Seen from a low chair, the underside of this robot's body is a bare steel plate with screw heads. A cover is needed, 2,000 a year, that hides the plate and meets the body's edge neatly.

Datum: the plate's underside, under the body's centre; x left, y rearward.

- The body shell's lower edge is 2.5 mm above the datum, about 384 x 391 mm with corner radii of 45 mm about centres near x ±132, y ±136. Between the corners its sides bow out by about 15 mm.
- The plate is 2.5 mm thick and ends at least 6 mm inside the shell's outline.
- A scanner's top is 6.5 mm below the datum, and must stay free.
- Four posts with half-round ends rise through, long sides on the diagonals: 40 x 20 mm at x ±128, y -137; 58 x 20 mm at x ±112, y 129.
- Ten 3.5 mm screws come up through the plate. Six hold the shell, at (±89, -177), (±175, -78) and (±89, 177). Four hold the bin, at (±110, -20) and (±40, 135). A driver must reach them from below, through a low slot, whose floor is 37.5 mm below the datum.
- No load but its own weight; splashes and wiping.

There are 6.5 mm between plate and scanner. The pan hangs 4.5 mm below the plate, which leaves 2 mm over the scanner.

Ten screws already pass through, so the pan needs none of its own. At each of them its floor rises to touch the plate, 1.5 mm thick under the screw head. The same screws clamp pan, plate and shell or bin. The heads lie sunk in recesses 10 mm wide. The six recesses near the edge run out through the rim, as a closed wall there would be only 0.9 mm thick at its foot. An offset driver reaches all ten heads from below, in the 33 mm that the slot keeps under the pan.

The rim slopes at 45 degrees up to the shell's outline and ends 0.4 mm below its edge. Elsewhere the wall is 2.5 mm. Post openings have 0.6 mm of play all round.

ABS, injection moulded: the sloping rim and the recesses all draw vertically, so a plain two-part mould makes them.

CAD program (CadQuery, mm):

```python
"""Floor pan, as it sits in the robot: z = 0 is the ground, and the datum, the plate's underside, is at z = 191.5."""

from math import cos, radians, sin

import cadquery as cq

SIDES = (1, -1)  # left, right; the front is -y


def pair(*spots):
    """Each spot, and its mirror image on the right."""
    return [(side * x, *rest) for x, *rest in spots for side in SIDES]


WALL = 2.5
RIB = 1.5
GAP = 0.4
WELL_D = 10  # recess for a screw head
SHEET = 2.5
CLEAR = {3: 3.4, 4: 4.5, 5: 5.5, 6: 6.6}  # ISO 273, medium
CORNER_R, BOW = 45, 12
BASE_X, BASE_Y = 132, 136  # centres of the corner rounds
POST_T = 20
FRONT_POST, FRONT_POST_W = (128, -137), 40
REAR_POST, REAR_POST_W = (112, 129), 58
PAN_Z, BODY_Z = 187, 194
FLOOR_Z = BODY_Z - SHEET
SHELL_BOSSES = [(89, -177, -82), (175, -78, -7), (89, 177, 82)]  # x, y, and the way to the wall
SHELL_SCREWS = pair(*[b[:2] for b in SHELL_BOSSES])
BIN_SCREWS = pair((110, -20), (40, 135))


def plan(x, front, rear, r, z):
    """The robot's plan: rounds of radius r about four corner centres, and a bowed side from each to the next."""
    centres = [(x, front), (x, rear), (-x, rear), (-x, front)]

    def on_round(k, angle):
        cx, cy = centres[k % 4]
        a = radians(90 * k + angle)
        return cx + r * sin(a), cy - r * cos(a)

    outline = cq.Workplane("XY", origin=(0, 0, z)).moveTo(*on_round(0, BOW))
    for k in range(4):
        outline = outline.threePointArc(on_round(k, 45), on_round(k, 90 - BOW)).tangentArcPoint(
            on_round(k + 1, BOW), relative=False
        )
    return outline.close().val()


def pan_form(inset=0):
    top, bottom = BODY_Z - GAP + inset, PAN_Z + inset
    outlines = [
        plan(BASE_X, -BASE_Y, BASE_Y, CORNER_R + 1 - (BODY_Z - z) - 1.4 * inset, z) for z in (bottom, top)
    ]
    return cq.Workplane(obj=cq.Solid.makeLoft(outlines, True))


def pan_recesses(inset=0):
    """The screw recesses under the body; those at the rim run out through the chamfer."""
    width = WELL_D + 2 * inset
    height = FLOOR_Z - RIB - PAN_Z + 1 + inset
    base = cq.Workplane("XY", origin=(0, 0, PAN_Z - 1))
    slots = base
    for x, y, way in SHELL_BOSSES:
        centre = (x + 3 * cos(radians(way)), y + 3 * sin(radians(way)))
        slots = slots.pushPoints([centre]).slot2D(6 + width, width, way)
    slots = slots.extrude(height, taper=2).mirror("YZ", union=True)
    wells = (
        cq.Workplane("XY", origin=(0, 0, PAN_Z - 1))
        .pushPoints(BIN_SCREWS)
        .circle(width / 2)
        .extrude(height, taper=2)
    )
    return slots.union(wells)


def pan_openings():
    """The post openings, each along its diagonal, and the screw holes."""
    openings = cq.Workplane("XY", origin=(0, 0, PAN_Z))
    for at, width in ((FRONT_POST, FRONT_POST_W), (REAR_POST, REAR_POST_W)):
        for x, y in pair(at):
            openings = openings.pushPoints([(x, y)]).slot2D(
                width + 3 * GAP, POST_T + 3 * GAP, 45 if x * y > 0 else -45
            )
    return openings.pushPoints(SHELL_SCREWS + BIN_SCREWS).circle(CLEAR[4] / 2).extrude(FLOOR_Z - PAN_Z)


result = (
    pan_form()
    .cut(pan_form(WALL).cut(pan_recesses(RIB)))
    .cut(pan_recesses())
    .cut(pan_openings())
)
```
